This link of a collaborative robot joins the shoulder to the elbow. Sixty are needed a year.

Datum: the shoulder joint's face, on its axis.

- Shoulder joint: output with a 108 mm spigot, 3 deep, and twelve M6 screws on a circle of 122.
- Elbow joint: parallel axis 707 mm away, face in the same plane and looking the same way; 80 mm spigot, eight M5 screws on 91.
- The neighbouring housings turn 1 mm in front of these faces, out to radii of 81 and 64.5 mm. Behind the faces the room is free.
- Peak torque: 480 N m at the shoulder, 225 N m at the elbow.
- Three cores of up to 3.5 mm run inside from joint centre to joint centre. They are laid by hand, then closed in against dust and splashes.
- The two axes must be truly parallel.
- People touch it: no sharp edges.

A hollow A356 casting suits 60 a year: light, closed and round-edged. Milling it from solid would start with 27 kg of metal.

The body tapers from 168 to 132 mm in width, following the torque, and is 50 mm deep. Its walls are about 4.5 mm. Near the start of the long window the peak moment is roughly 395 N m on 58,000 mm³, or 7 MPa, so pouring sets the wall and not strength.

Two round hubs rise 20 mm from the body to the joint faces. Their flanges are 14 and 12 mm thick, enough thread for M6 and M5. Both faces and pilot bores are milled in one set-up, which makes the axes parallel.

On the far side, windows of 104 and 76 mm and a slot 64 wide hold the core during casting. Later they let hands in to lay the cores. The rim around them is faced flat for a gasketed cover on four M5 threads. Draft is 1.2 degrees.

Milling leaves sharp edges round the outside of the rim, round the windows that hands reach through, round the outside of both hub faces, and round the inner ends of both pilot bores, where fingers lay the cores. All of these have a 0.5 mm chamfer. The inner ends get theirs from the joint side, through the bore, because the windows are narrower than the bores.

The model, in build123d:

```python
"""Lower arm. The origin is on the shoulder's axis, 85 in front of the joint faces, which look toward +y; the elbow lies toward +z."""

from dataclasses import dataclass
from math import asin, cos, radians, sin, tan
from build123d import *

LOWER_ARM = 707
SEAM_23 = -85
WALL, DRAFT, STOCK = 5, 1.2, 2  # sand castings: wall, draft, machining stock
MILLED_EDGE = 0.5  # chamfer on the milled edges that hands meet
SHOULDER_R = 81
ARM_R2, ARM_R3 = 84, 66  # half widths of the lower arm at its two axes
ARM_BACK = 20
ARM_RIM = 70
ARM_SCREWS = [(side * x, z) for x, z in ((48, 165), (40, 547)) for side in (-1, 1)]
ARM_WINDOWS = [(0, 0, 104), (235, 470, 64), (LOWER_ARM, LOWER_ARM, 76)]  # from, to, width; under the cover
ELBOW_R = 64.5


@dataclass(frozen=True)
class Size:
    """One size of joint. Depths run from the driven link's face into the housing; a bolt circle is (diameter, thread, count, length)."""

    name: str
    gear: int  # strain wave gear, cup type
    ratio: int
    sensor_d: float
    sensor_t: float
    pilot_d: float  # the sensor's spigot in the driven link
    hub_d: float  # the sensor's hub, inside its beams
    rim_d: float  # the sensor's rim, outside its beams
    beam: float
    roller: tuple  # crossed-roller bearing: bore, outside, width, roller circle, rollers
    cup: tuple  # flexspline: diameter, length, thickness of its boss
    spline: tuple  # circular spline: diameter, width
    flange_d: float
    flange_t: float
    web: float
    can_d: float
    ledge_t: float  # the casting's inner flange
    stator: tuple  # diameter, length, air gap's diameter
    ball: tuple  # rotor bearings: name, bore, outside
    brake: tuple  # length, disc, N m: it holds 1.5 times the worst load or more; a stronger one would overload the gear in a stop
    lead_r: float  # where the motor's lead passes end shield and brake
    link: tuple
    hub: tuple
    ring: tuple
    mount: tuple
    mount_turn: float
    shield: tuple

    boss_d = property(lambda j: j.hub_d - 6)
    nose_d = property(lambda j: j.ball[1] - 1)  # the seats of wave generator and brake hub
    roller_at = property(lambda j: j.sensor_t - 1)
    cup_at = property(lambda j: j.roller_at + j.roller[2])
    ring_end = property(lambda j: j.cup_at - 1)
    can_at = property(lambda j: j.ring_end + j.web)
    ledge_at = property(lambda j: j.can_at + CAN_FLANGE)
    ledge_end = property(lambda j: j.ledge_at + j.ledge_t)
    spline_end = property(lambda j: j.cup_at + j.cup[1])
    spline_at = property(lambda j: j.spline_end - j.spline[1])
    wall_at = property(lambda j: j.spline_end + j.ring[1] + 1.5)
    ball_at = property(lambda j: j.wall_at + SHAFT_SEAL_W)
    wall_end = property(lambda j: j.ball_at + BALL_W)
    stator_at = property(lambda j: j.wall_end + 2)
    shield_at = property(lambda j: j.stator_at + j.stator[1] + 4)
    brake_at = property(lambda j: j.shield_at + BALL_W)
    brake_end = property(lambda j: j.brake_at + j.brake[0])
    board_at = property(lambda j: j.brake_end + SPACER)
    shaft_end = property(lambda j: j.brake_end + 5)
    tube_end = property(lambda j: j.board_at - 2)
    seal_d = property(lambda j: j.sensor_d + 2 * LIP_SEAL[0])
    pin_turn = property(lambda j: j.mount_turn + 180 / j.mount[2])  # the clocking pin stands between two mount screws


CAN_FLANGE = 4
BALL_W = 7
SPACER = 12
LIP_SEAL = (3.5, 5)
SHAFT_SEAL_W = 4
LARGE = Size("Large", gear=32, ratio=160, sensor_d=136, sensor_t=14, pilot_d=108, hub_d=66, rim_d=100, beam=14, roller=(26, 112, 22.5, 80, 8), cup=(82, 40, 7), spline=(110, 14),
             flange_d=148, flange_t=18, web=6, can_d=118, ledge_t=10, stator=(100, 35, 64), ball=("6805", 25, 37), brake=(16, 60, 3.2), lead_r=35.5,
             link=(122, 6, 12, 20), hub=(40, 8, 8, 40), ring=(100, 5, 16, 50), mount=(134, 6, 12, 25), mount_turn=0, shield=(109, 4, 4, 20))
MEDIUM = Size("Medium", gear=25, ratio=160, sensor_d=104, sensor_t=12, pilot_d=80, hub_d=50, rim_d=74, beam=11, roller=(20, 85, 18.5, 60, 6), cup=(63, 32, 6), spline=(85, 10),
              flange_d=114, flange_t=14.5, web=5, can_d=92, ledge_t=8, stator=(76, 26, 48), ball=("6805", 25, 37), brake=(13, 52, 1.5), lead_r=31,
              link=(91, 5, 8, 16), hub=(30, 6, 8, 35), ring=(75, 4, 16, 40), mount=(104, 5, 8, 20), mount_turn=22.5, shield=(84, 4, 4, 20))
METRIC = {2.5: (0.45, 2.9, 4.5, 2), 3: (0.5, 3.4, 5.5, 2.5), 4: (0.7, 4.5, 7, 3), 5: (0.8, 5.5, 8.5, 4), 6: (1, 6.6, 10, 5), 8: (1.25, 9, 13, 6), 10: (1.5, 11, 16, 8)}
DOWN = (Align.CENTER, Align.CENTER, Align.MAX)


def outline(*points):
    """A face from its corners. A third number rounds that corner, or chamfers it if negative."""
    with BuildSketch() as sketch:
        Polygon(*[p[:2] for p in points], align=None)
        for u, v, size in [p for p in points if len(p) > 2]:
            corner = sketch.vertices().sort_by_distance((u, v, 0))[0]
            fillet(corner, size) if size > 0 else chamfer(corner, -size)
    face = sketch.face()
    return face if face.normal_at().Z > 0 else -face


def lathe(*points, plane=Plane.XY, mode=Mode.ADD):
    """Revolves an outline of (radius, height) about the plane's normal."""
    revolve(Plane(plane.origin, plane.x_dir, -plane.y_dir) * outline(*points), Axis(plane.origin, plane.z_dir), mode=mode)


def along_y(x=0, y=0, z=0, way=1):
    return Plane((x, y, z), (1, 0, 0), (0, way, 0))


def polar(radius, angle):
    return radius * cos(radians(angle)), radius * sin(radians(angle))


def circle_of(diameter, count, turn=0):
    return [polar(diameter / 2, turn + 360 * k / count) for k in range(count)]


@dataclass(frozen=True)
class Holes:
    """Like holes in one face; the plane's normal points out of the work."""

    plane: Plane
    spots: list
    d: float
    depth: float
    kind: str = "plain"  # plain, tapped or reamed
    blind: bool = False
    counterbore: tuple = ()
    countersink: float = 0
    pitch: float = 0

    def places(self, sunk=True):
        """Where the head of each screw bears."""
        return [self.plane.location * Pos(u, v, -self.counterbore[1] if self.counterbore and sunk else 0) for u, v in self.spots]

    def threads(self):
        ends = [(p.position, (p * Pos(0, 0, -self.depth)).position) for p in self.places(False)]
        return [{"male": False, "d": self.d, "pitch": self.pitch, "from": list(a), "to": list(b)} for a, b in ends]


def tapped(plane, spots, thread, depth, blind=False, pitch=0):
    return Holes(plane, spots, thread, depth, "tapped", blind, pitch=pitch or METRIC[thread][0])


def drill(*patterns):
    for h in patterns:
        r, end = h.d / 2, h.depth
        side = [(r, 0), (r, -end)]
        if h.counterbore:
            side[:1] = [(h.counterbore[0] / 2, 0), (h.counterbore[0] / 2, -h.counterbore[1]), (r, -h.counterbore[1])]
        if h.countersink:
            side[:1] = [(h.countersink / 2, 0), (r, r - h.countersink / 2)]
        if h.blind and h.kind != "plain":
            r, end = ((h.d - h.pitch) / 2, end + 3 * h.pitch) if h.kind == "tapped" else (r - 0.1, end + 1)
            side += [(r, -h.depth), (r, -end)]
        section = Plane.XZ * outline((0, 0), *side, (0, -end - (0.6 * r if h.blind else 0)))
        with Locations(*h.places(False)):
            add(Solid.revolve(section, 360, Axis.Z), mode=Mode.SUBTRACT)


def taper(length):
    return abs(length) * tan(radians(DRAFT))


def link_outline(r0, r1, length, start=0):
    """Two circles and their tangents, along +y of the sketch."""
    lean = asin((r0 - r1) / length)
    c, s = cos(lean), sin(lean)
    with BuildSketch() as sketch:
        with BuildLine():
            low = ThreePointArc((-r0 * c, start + r0 * s), (0, start - r0), (r0 * c, start + r0 * s))
            high = ThreePointArc((r1 * c, start + length + r1 * s), (0, start + length + r1), (-r1 * c, start + length + r1 * s))
            Line(low @ 1, high @ 0)
            Line(high @ 1, low @ 0)
        make_face()
    return sketch.face()


def bolt_circle(circle, turn=0):
    return circle_of(circle[0], circle[2], turn)


PRINT = 30  # how far a core runs out of its casting


def link_holes(j, face, thickness):
    return tapped(face, bolt_circle(j.link), j.link[1], thickness)


def link_face(j, face, thickness):
    """Bores the pilot for a torque sensor, chamfered at both ends, and taps its screws' holes."""
    r = j.pilot_d / 2
    lathe((0, 0), (r + MILLED_EDGE, 0), (r, -MILLED_EDGE), (r, MILLED_EDGE - thickness), (r + MILLED_EDGE + 1, -thickness - 1), (0, -thickness - 1), plane=face, mode=Mode.SUBTRACT)
    drill(link_holes(j, face, thickness))


ARM_HUBS = [(LARGE, along_y(y=SEAM_23), 14, SHOULDER_R - 2, ARM_R2), (MEDIUM, along_y(y=SEAM_23, z=LOWER_ARM), 12, ELBOW_R - 2.5, ARM_R3)]  # size, face, flange, radii


def arm_plane(depth):
    """A section of the lower arm, so far from its joints' faces."""
    return along_y(y=SEAM_23 - depth, way=-1)


def arm_outline(inset=0):
    return link_outline(ARM_R2 - inset, ARM_R3 - inset, LOWER_ARM)


def arm_beam(inset, more=0):
    with BuildPart() as beam:
        extrude(arm_plane(ARM_RIM - inset + more) * arm_outline(inset - taper(more)), amount=ARM_RIM - ARM_BACK - 2 * inset + more, dir=(0, 1, 0), taper=DRAFT)
        fillet(beam.faces().sort_by(Axis.Y)[-1].edges(), 16 - inset)
    return beam.part


def lower_arm_skin(more=0):
    with BuildPart() as skin:
        add(arm_beam(0, more))
        for _, face, _, r, wide in ARM_HUBS:
            lathe((0, more), (r - more * 0.05, more), (wide - 2, -ARM_BACK - 22), (0, -ARM_BACK - 22), plane=face)
    return skin.part


def arm_windows():
    with BuildSketch() as windows:
        for start, end, width in ARM_WINDOWS:
            with Locations((0, (start + end) / 2)):
                SlotCenterToCenter(end - start, width, rotation=90) if end > start else Circle(width / 2)
    return windows.sketch


def lower_arm_core():
    with BuildPart() as core:
        add(arm_beam(WALL - 0.5))
        for j, face, flange, r, wide in ARM_HUBS:
            lathe((0, -flange), (r - 7, -flange, 3), (wide - 9, -ARM_BACK - 20), (0, -ARM_BACK - 20), plane=face)
            pilot = j.pilot_d / 2 - STOCK
            lathe((0, PRINT), (pilot - 2, PRINT), (pilot, STOCK), (pilot, -flange - 2), (0, -flange - 2), plane=face)
        with Locations(*[arm_plane(ARM_RIM).location * Pos(*spot) for spot in ARM_SCREWS]):
            Cone(6, 8, 10, align=DOWN, mode=Mode.SUBTRACT)
        extrude(arm_plane(ARM_RIM - WALL - 1) * arm_windows(), amount=WALL + 1 + STOCK, dir=(0, -1, 0))
        extrude(arm_plane(ARM_RIM + STOCK) * arm_windows(), amount=PRINT, dir=(0, -1, 0), taper=3)
    return core.part


def arm_cover_holes():
    return tapped(arm_plane(ARM_RIM), ARM_SCREWS, 5, 10)


with BuildPart() as arm:
    add(lower_arm_skin())
    add(lower_arm_core(), mode=Mode.SUBTRACT)
    sides = arm.faces().sort_by(Axis.Y)  # the rim comes first, the two hub faces last
    chamfer([*sides[0].edges(), *[edge for hub in sides[-2:] for edge in hub.outer_wire().edges()]], MILLED_EDGE)
    for j, face, flange, _, _ in ARM_HUBS:
        link_face(j, face, flange)
    drill(arm_cover_holes())

result = arm.part
```
